The upper link of a balanced camera arm hangs beside its turret, and this part carries it. Distances run outward from the turret's near face.

- The turret has two cheeks with a 35 mm bore in line, 84 mm over both.
- A brake disc, 3 mm thick, seats at 23 mm. A sprocket carrier with a 42 mm bore follows, from 26 to 47.5 mm. Neither may turn.
- Six M6 screws and two 8 mm dowels, all on a 29 mm radius, run from the carrier into the turret.
- The link turns on two 35 × 62 × 14 mm ball bearings with a spacer between them. Their inner rings fill 53.7 to 114.7 mm.
- A cap with an M26 × 1.5 male thread closes the end and must clamp those rings. Its thread lies 4 to 16 mm below its seat.
- Load: 2 kN down, with a moment of 330 N m at the turret's face.
- 30 a year.

The load hangs well outside the turret, so bending decides. The weakest place is the 35 mm tail, where it enters the turret. With a 22 mm bore its modulus is 3,550 mm³, so 330 N m puts 93 MPa on it, even without help from the flange. C45 steel carries that easily and gives a hard seat for the rings.

The axle is turned in one piece. Its tail, 34.96 mm across, fills both cheeks. A 72 mm flange, 23 mm thick, lies on the turret and sets the disc's place. The screws and dowels pass through it, so disc, carrier and axle are all keyed to the turret together.

Beyond the flange a 41.96 mm length centres the carrier, and its end is the shoulder for the first bearing. The axle stops 1.5 mm inside the last ring, so the cap bears on the ring and not on the axle. The bore saves weight, and its outer end is tapped M26 × 1.5 for the cap.

The model, in build123d:

```python
"""Shoulder axle. Z runs outward along it; the turret's near face, the brief's datum, lies at z = 52."""

from math import cos, radians, sin
from build123d import *

ARM_BACK = 10
CLEARANCE = {4: 4.5, 5: 5.5, 6: 6.6, 8: 9, 10: 11, 12: 13.5, 16: 17.5}
EDGE = 0.5
SLIP = 0.04
FORK_WIDE = 84
AXLE_D = 35
BEARING_WIDE = 14
BEARING_GAP = 33
BEARING_STACK = 2 * BEARING_WIDE + BEARING_GAP
INNER_SHOULDER = 42
AXLE_BORE = 22
HUB_D = 72
HUB_FLANGE = 4
CAP_THREAD, CAP_PITCH, CAP_THREAD_LONG = 26, 1.5, 16
DRAW = 1.5  # an axle ends this far inside its last ring, so that the cap clamps the rings
NIP = 0.3  # the outer rings stand this far out of their housing, so that the retainer springs onto them
UPPER_FAR = 110
UPPER_HOUSINGS = UPPER_FAR - HUB_FLANGE
UPPER_BEARINGS = UPPER_HOUSINGS - NIP
CARRIER_SCREWS = 29
ROTOR_AT = 75
CARRIER_DOWEL = 8
DOWN = (Align.CENTER, Align.CENTER, Align.MAX)


def polar(r, angle):
    return r * cos(radians(angle)), r * sin(radians(angle))


def circle_of(r, count, start=0):
    return [polar(r, start + 360 * k / count) for k in range(count)]


def at_height(points, z):
    return [(x, y, z) for x, y in points]


def half_section(*steps, edge=EDGE):
    """The sketch to revolve about Z, from (diameter, z) corners. Outside corners get the lead-in chamfer."""
    points = [Vector(d / 2, z) for d, z in steps]
    turn = sum(a.cross(b).Z for a, b in zip(points, points[1:] + points[:1]))
    corners = []
    for before, p, after in zip(points[-1:] + points[:-1], points, points[1:] + points[:1]):
        a, b = (p - before).normalized(), (after - p).normalized()
        square_outside = a.cross(b).Z * turn > 0 and abs(a.dot(b)) < 0.01 and p.X > 0
        corners += [p - a * edge, p + b * edge] if square_outside and edge else [p]
    with BuildSketch(Plane.XZ) as section:
        Polygon(*[(p.X, p.Y) for p in (corners if turn > 0 else corners[::-1])], align=None)
    return section.sketch


def drilled(d, depth):
    Cylinder(d / 2, depth, align=DOWN, mode=Mode.SUBTRACT)


def make_axle(*outside):
    """A hollow axle whose outer end is tapped for the cap."""
    bottom, top = outside[0][1], outside[-1][1]
    with BuildPart() as axle:
        revolve(half_section((AXLE_BORE, bottom), *outside, (AXLE_BORE, top)), Axis.Z)
        with Locations((0, 0, top)):
            drilled(CAP_THREAD, CAP_THREAD_LONG + 2)
            drilled(CAP_THREAD - CAP_PITCH, CAP_THREAD_LONG + 7)
    return axle.part


CARRIER_BOLTS = circle_of(CARRIER_SCREWS, 6)
CARRIER_DOWELS = circle_of(CARRIER_SCREWS, 2, 90)

half, tail, top = FORK_WIDE / 2 + ARM_BACK, AXLE_D - SLIP, UPPER_BEARINGS + BEARING_STACK - DRAW
with BuildPart() as axle:
    add(make_axle((tail, half - FORK_WIDE), (tail, half), (HUB_D, half), (HUB_D, ROTOR_AT), (INNER_SHOULDER - SLIP, ROTOR_AT), (INNER_SHOULDER - SLIP, UPPER_BEARINGS), (AXLE_D, UPPER_BEARINGS), (AXLE_D, top)))
    with Locations(*at_height(CARRIER_BOLTS, ROTOR_AT)):
        drilled(CLEARANCE[6], ROTOR_AT - half)
    with Locations(*at_height(CARRIER_DOWELS, ROTOR_AT)):
        drilled(CARRIER_DOWEL, ROTOR_AT - half)

result = axle.part
```
